- Sits on each end of every stator tooth in a servo motor, insulates it and guides the coil's end turns. One design serves both ends.
- Datum: end face of the stack. Radii are from the shaft axis.
- Tooth: 5.6 mm wide, from radius 20.7 to 34.6 mm; twelve at 30°. Stack bore 39 mm, which must stay clear.
- A 2 mm hole in the stack at radius 36.8 mm, on the tooth's centre line.
- Coil: 0.475 mm enamelled wire, 128 turns, wound under tension by a needle passing between teeth. At its outer end it stands 9 mm above the stack.
- Slot liners, 0.5 mm thick and with 0.05 mm of play to the slot's walls, stand 2.7 mm out of the stack on both sides of the tooth. The wire must bend above them.
- Slot wedges, pushed in later, stand 5.5 mm out of the stack at 21.3 to 22.3 mm from the axis. Turns must stay outside them.
- Rear end only: two terminal pins, 1 mm thick, set in epoxy before winding, at radius 36.2 mm, 4 mm either side of centre; a circuit board rests 10.5 mm above the stack.
- Housing bore 79 mm; at the rear end a hood, 78 mm inside, reaches down to 4.1 mm above the stack. 480 V, 150 °C. 240,000 a year.

This is a moulding in flame-retardant PBT with 30% glass: an insulator that stays stiff under wire tension, in numbers that fill a tool quickly.

A saddle 4.2 mm high covers the tooth's end, with 1.5 mm radii at its top so that the wire isn't bent over a sharp edge. An inner cheek, 8 mm wide and 6 mm high, and an outer one of 15 x 7 mm hold the turns between them and leave the needle its way to the next tooth. A small stop behind the inner cheek reaches out to 22.3 mm, so no turn can lie where the wedge comes.

The outer cheek has two pin holes 3.5 mm deep. Above it a post 4.4 mm wide rises to 10.5 mm and carries the board. The coil stands 2 mm higher than this cheek, and the post also keeps its topmost turns from slipping outward.

A 2.06 mm peg presses into the 2 mm hole in the stack. It only has to hold the cap until the coil ties it down.

The part in CadQuery (millimetres):

```python
"""Tooth cap. Sits on the end of a tooth and carries the coil's end turns between two cheeks."""

import math
import cadquery as cq

TOOTH_W = 5.6
TOOTH_TIP = 20.7
TOOTH_ROOT = 34.6
PEG_R, PEG_D, PEG_L = 36.8, 2, 2.8
LINER_T = 0.5
LINER_PROUD = 2.7
LINER_PLAY = 0.05  # the slot liner, an open section, springs into its slot, and resin fills the gap
LINING = LINER_PLAY + LINER_T
WEDGE_T = 1
COIL_FROM = TOOTH_TIP + LINING + WEDGE_T + 2 * LINER_PLAY
SADDLE_R = 1.5
SADDLE_H = LINER_PROUD + SADDLE_R
CAP_INNER, CAP_OUTER = (19.7, 8, 6), (38, 15, 7)  # far face, width and height of the two cheeks
POST_W, POST_H = 4.4, 10.5
PIN_D = 1
PIN_IN = 3.5
PIN_R = 36.2
PIN_SIDE = 4


def tan(angle):
    return math.tan(math.radians(angle))


(inner_face, inner_w, inner_h), (outer_face, outer_w, outer_h) = CAP_INNER, CAP_OUTER
top = TOOTH_W / 2 - SADDLE_H * tan(1)
cap = (
    cq.Workplane("YZ")
    .workplane(offset=TOOTH_TIP - 0.5)
    .polyline([(-TOOTH_W / 2, 0), (TOOTH_W / 2, 0), (top, SADDLE_H), (-top, SADDLE_H)])
    .close()
    .extrude(TOOTH_ROOT - TOOTH_TIP + 1)
    .edges("|X and >Z")
    .fillet(SADDLE_R)
)
for near, far, width, height in ((inner_face, TOOTH_TIP, inner_w, inner_h), (TOOTH_ROOT, outer_face, outer_w, outer_h)):
    cheek = cq.Workplane("XY", origin=((near + far) / 2, 0, 0)).rect(far - near, width).extrude(height, taper=0.6)
    cap = cap.union(cheek)
cap = cap.edges().filter(
    lambda e: e.BoundingBox().xlen < 0.2
    and abs(e.Center().y) < TOOTH_W / 2 + 0.01
    and 0.5 < e.Center().z < SADDLE_H + 0.01
).fillet(0.3)

# stop that keeps the turns out of the wedge's way
stop_l = COIL_FROM - TOOTH_TIP + 0.4
stop = (
    cq.Workplane("XY", origin=(COIL_FROM - LINER_PLAY - stop_l / 2, 0, SADDLE_H - SADDLE_R))
    .rect(stop_l, POST_W)
    .extrude(inner_h - SADDLE_H + SADDLE_R, taper=1)
)
# post for the board
post = (
    cq.Workplane("XY", origin=((TOOTH_ROOT + outer_face) / 2, 0, outer_h))
    .rect(outer_face - TOOTH_ROOT - 0.6, POST_W)
    .extrude(POST_H - outer_h, taper=1)
)
peg = cq.Workplane("XY", origin=(PEG_R, 0, 0)).circle((PEG_D + 0.06) / 2).extrude(-PEG_L)
cap = cap.union(stop).union(post).union(peg).edges("<Z").chamfer(0.3)

result = (
    cap.copyWorkplane(cq.Workplane("XY", origin=(0, 0, outer_h)))
    .pushPoints([(PIN_R, PIN_SIDE), (PIN_R, -PIN_SIDE)])
    .hole(PIN_D + 0.05, PIN_IN)
)
```
